- Two lamp ballasts lie side by side on this part, which carries them on a robot's steel deck and leads their heat into it.
- Ballasts: each 220 × 48 mm, 52 mm apart between centres, giving off about 30 W. Each has an M4 screw at either end, 232 mm apart, through an ear 3 mm thick that ends 6 mm past the screw.
- Deck: 4.76 mm steel with M5 nuts pressed in, in a pattern of 266 × 70 mm centred on the pair.
- Fitters work from above only, and a ballast must come off alone.
- Indoors, in warm moving air under a cover.
- 600 a year.

A steel deck conducts heat poorly, so 60 W from two ballasts would stay beneath them. A 6.35 mm plate of 5052 aluminium carries it sideways first. Through the plate's own thickness the loss is only about 0.1 K over the ballasts' footprint.

That thickness also holds the threads. M4 screws of 8 mm pass the 3 mm ears and end 5 mm deep, inside the plate, so the deck needs no holes for the ballasts and each one comes off from above.

The plate is 284 × 106 mm. Across, that covers both ballasts with 3 mm to spare on each side. Lengthwise, it reaches past the ballasts' ears so that the four M5 heads stand clear of them.

It is a flat blank, cut by laser and then tapped.

The model, in CadQuery:

```python
"""Heat spreader."""

import cadquery as cq

PLATE = 6.35
CLEAR = {3: 3.4, 4: 4.5, 5: 5.5, 6: 6.6, 8: 9, 12: 12.5}
BALLAST_PITCH = 52
BALLAST_HOLES = 232
SPREADER_SIZE, SPREADER_HOLES = (284, 106), (266, 70)

spreader = (
    cq.Workplane("XY")
    .box(*SPREADER_SIZE, PLATE, centered=(True, True, False))
    .edges("|Z")
    .fillet(6)
)

for d, sizes in ((CLEAR[5], SPREADER_HOLES), (4, (BALLAST_HOLES, BALLAST_PITCH))):
    spreader = spreader.cut(cq.Workplane("XY").rarray(*sizes, 2, 2).circle(d / 2).extrude(PLATE))

result = spreader
```
